This piece closes one end of a robot's hollow bridge beam and stands it on a column.

Datum: centre of the beam's end, y across, z up, x outward from the beam plates' ends. Two plates, 10 mm thick, meet the inner face at y = ±45. Each has M5 threads at z = ±39 and a 4 mm dowel at z = -12. The column below is 25 mm thick (x = 0 to 25), with M8 threads at x = 12.5, y = ±66, a dowel at (5, 70.5) and a cable way 76 mm wide. The cables must pass on into the beam. Covers enclose 197 × 92 mm and need M3 threads on top, sides and outer face. Rubber buffers on M4 studs sit at y = ±80, z = 0, and stop a 5 kg carriage at 0.8 m/s. A key must reach a screw at y = 43, z = 5.

Sideways drive forces put 13 N m into the column joint. We need 600 a year.

One block does all of this: 25 mm thick like the column, and 197 × 92 mm to fill the covers. It is milled from 6061-T6 plate from both sides, stood on edge for the column bolts, and left bare.

For the cables I cut a way 76 mm wide and 18 mm deep through the full height, open toward the beam. A 7 mm wall stays outside.

The M8 bolts go down from the top. Through the full 92 mm they would be long, so a 14 mm counterbore takes the heads 48 mm down and leaves 44 mm to clamp. The 13 N m acts across half the thickness: 13 / 0.0125 = 1,040 N, about 520 N a bolt, which is little for an M8.

The M5 screws enter from outside in 13 mm deep counterbores, so the outer cover lies flat. Reamed 4 mm holes place the beam plates and the column. A 6.6 mm hole lets the key through.

The model, in build123d:

```python
"""Beam end."""

from build123d import *

SHEET = 1.5
PITCH = {3: 0.5, 4: 0.7, 5: 0.8, 6: 1.0, 8: 1.25}  # ISO coarse threads
CLEAR = {3: 3.4, 4: 4.5, 5: 5.5, 6: 6.6, 8: 9.0}  # ISO 273 medium
HEAD_ROOM = {3: 6.5, 4: 8.0, 5: 10.0, 8: 14.0}  # counterbores
SINK = {3: 4, 4: 4.5, 5: 13}  # their depths
DOWEL = 4
DOWEL_DEEP = 10
LEAD_IN = 0.4
COLUMN_T = 25
COLUMN_X = 286
COLUMN_BOLTS = (-66, 66)
COLUMN_DOWEL = (-7.5, 70.5)
COLUMN_GRIP = 44
CABLE_WAY = 38  # half width of the way through column and beam end
BEAM_Y = 100
BEAM_H = 95
BEAM_IN = BEAM_H / 2 - SHEET
BEAM_X = COLUMN_X - COLUMN_T / 2
BEAM_BOLTS = (-39, 39)
FACE_SCREW_X, FACE_SCREWS = 293, (-22, 22)
CAP_SCREWS = [(a, b) for a in (-90, 90) for b in (-28, 28)]
TOP_SCREWS = (-54, 54)
PLATE_T, CARRIAGE_W, CARRIAGE_T = 10, 36, 8
CARRIAGE_MID = CARRIAGE_W + CARRIAGE_T / 2
TENSION_T = 6
JACK_AT = (5, TENSION_T / 2)
X_MOTOR_Y = 40
PLATE_DOWEL = -12
CUT = Mode.SUBTRACT
HIGH = (Align.CENTER, Align.CENTER, Align.MAX)
WAYS = {"+x": (1, 0, 0), "-x": (-1, 0, 0), "+y": (0, 1, 0), "-y": (0, -1, 0), "+z": (0, 0, 1), "-z": (0, 0, -1)}
ORIGIN = [(0, 0)]


def on(side, level, points=ORIGIN):
    """Places on the face that looks toward side; a point gives the other two coordinates."""
    k = "xyz".index(side[1])
    return [Plane((*p[:k], level, *p[k:]), z_dir=WAYS[side]).location for p in points]


def moved(place, points):
    return [tuple((place * Pos(*p)).position)[:2] for p in points]


def block(x, y, z, mode=Mode.ADD):
    """A box between pairs of coordinates; one number reaches that far to both sides."""
    spans = [sorted(s) if isinstance(s, tuple) else (-s, s) for s in (x, y, z)]
    with Locations(tuple((a + b) / 2 for a, b in spans)):
        Box(*(b - a for a, b in spans), mode=mode)


def drill(places, d, depth):
    with Locations(*places):
        Cylinder(d / 2, depth, align=HIGH, mode=CUT)


def tap(places, m, depth):
    """A blind thread, with its tapping drill three pitches deeper."""
    drill(places, m, depth)
    drill(places, round(m - PITCH[m] + 0.01, 1), depth + 3 * PITCH[m])


def sink(places, m, through, depth):
    """A clearance hole, counterbored for a cap screw."""
    drill(places, CLEAR[m], through)
    drill(places, HEAD_ROOM[m], depth)


def ream(places, d=DOWEL, depth=DOWEL_DEEP, beyond=0):
    """An H7 hole with its lead-in; the drill may go beyond the reamer."""
    drill(places, d, depth)
    if beyond:
        drill(places, d - 0.2, depth + beyond)
    with Locations(*places):
        Cone(d / 2, d / 2 + LEAD_IN, LEAD_IN, align=HIGH, mode=CUT)


def outline(corners, plane=Plane.XY):
    """A closed sketch; a third number rounds its corner."""
    turn = sum(a[0] * b[1] - a[1] * b[0] for a, b in zip(corners, [*corners[1:], corners[0]]))
    with BuildSketch() as shape:
        Polygon(*[c[:2] for c in corners[::1 if turn > 0 else -1]], align=None)
        for c in corners:
            if len(c) > 2 and c[2]:
                fillet(shape.vertices().sort_by_distance((*c[:2], 0))[0], c[2])
    return plane * shape.sketch


def panel(x, y, r=0, plane=Plane.XY):
    (x0, x1), (y0, y1) = [s if isinstance(s, tuple) else (-s, s) for s in (x, y)]
    return outline([(x0, y0, r), (x1, y0, r), (x1, y1, r), (x0, y1, r)], plane)


half, mid = BEAM_Y - SHEET, COLUMN_T / 2
with BuildPart() as part:
    extrude(panel(half, BEAM_IN, 3, Plane.YZ), COLUMN_T)
    block((0, 18), CABLE_WAY, BEAM_H, CUT)
    sink(on("+z", BEAM_IN, [(mid, y) for y in COLUMN_BOLTS]), 8, 2 * BEAM_IN, 2 * BEAM_IN - COLUMN_GRIP)
    tap(on("+z", BEAM_IN, [(mid, y) for y in TOP_SCREWS]), 3, 6)
    tap(on("+x", COLUMN_T, CAP_SCREWS), 3, 6)
    drill(on("+x", COLUMN_T, [(X_MOTOR_Y + JACK_AT[1], JACK_AT[0])]), CLEAR[6], COLUMN_T)  # to the jack screw
    ream(on("-z", -BEAM_IN, moved(Pos(mid, 0), [COLUMN_DOWEL])))
    ream(on("-x", 0, [(s * (X_MOTOR_Y + PLATE_T / 2), PLATE_DOWEL) for s in (-1, 1)]), beyond=0.6)
    for side, s in (("+y", 1), ("-y", -1)):
        sink(on("+x", COLUMN_T, [(s * (X_MOTOR_Y + PLATE_T / 2), z) for z in BEAM_BOLTS]), 5, COLUMN_T, SINK[5])
        tap(on("-x", 0, [(s * (X_MOTOR_Y + CARRIAGE_MID), 0)]), 4, 10)
        tap(on(side, s * half, [(FACE_SCREW_X - BEAM_X, z) for z in FACE_SCREWS]), 3, 6)

result = part.part
```
